A small vacuum tank in a handheld instrument is moulded open at one end and needs closing for good, airtight. The tank is polypropylene, 17 mm outside and 14 mm in bore at its rim. The pressure inside falls to 10 kPa below the room's many times a day, and to 25 kPa below it at worst. A fixed plunger guide stands 2.6 mm in front of the rim. The air is at room temperature and may be damp. The order is 3,000 a year.

The vacuum pulls the lid inward with only 0.025 × 154 = 3.8 N, so tightness matters more than strength. I make it of the tank's own polypropylene, injection moulded, so that the two can be welded ultrasonically with no seal or screws.

The plate is 17 mm across and 1.5 mm thick, which leaves 1.1 mm to the plunger guide. A ring 2.5 mm deep goes into the bore. Its last 1 mm enters freely, with about 0.05 mm a side at its root, and centres the lid for the weld. The ring is hollow, to keep the section even.

The weld is a shear joint. A pointed ridge on the tank's rim would be simpler, but polypropylene is semi-crystalline and sets before the melt has spread over the rim, so a ridge can't be relied on for an airtight bead. An airtight weld in this plastic wants 0.2 to 0.3 mm of interference a side. Over the 1.5 mm next to the plate the ring is therefore 14.5 mm across, 0.25 mm a side over the bore, and melts along the tank's wall as the lid is pressed home. If the lid starts 0.05 mm off centre, the interference is still 0.2 mm on one side and 0.3 mm on the other. The welding nest must hold the tank's wall all round, or the wall would spread away from the ring. Everything draws straight along the lid's axis.

CAD program (OpenSCAD, mm):

```openscad
// Reservoir lid.

$fn = 96;

TANK_D = 17;
TANK_BORE = 14;

// A round about x from [x, diameter] corners.
module turned(profile) {
    rotate([0, 90, 0])
        rotate_extrude()
            polygon([for (p = profile) [p[1] / 2, p[0]]]);
}

turned([
    [-1.5, 0],
    [-1.5, TANK_D],
    [0, TANK_D],
    // shear joint, as moulded: 0.25 a side over the bore, it melts into the reservoir's wall
    [0, TANK_BORE + 0.5],
    [1.5, TANK_BORE + 0.5],
    // lead-in
    [1.5, TANK_BORE - 0.1],
    [2.5, TANK_BORE - 0.2],
    [2.5, TANK_BORE - 2.6],
    [0, TANK_BORE - 2.7],
    [0, 0]
]);
```
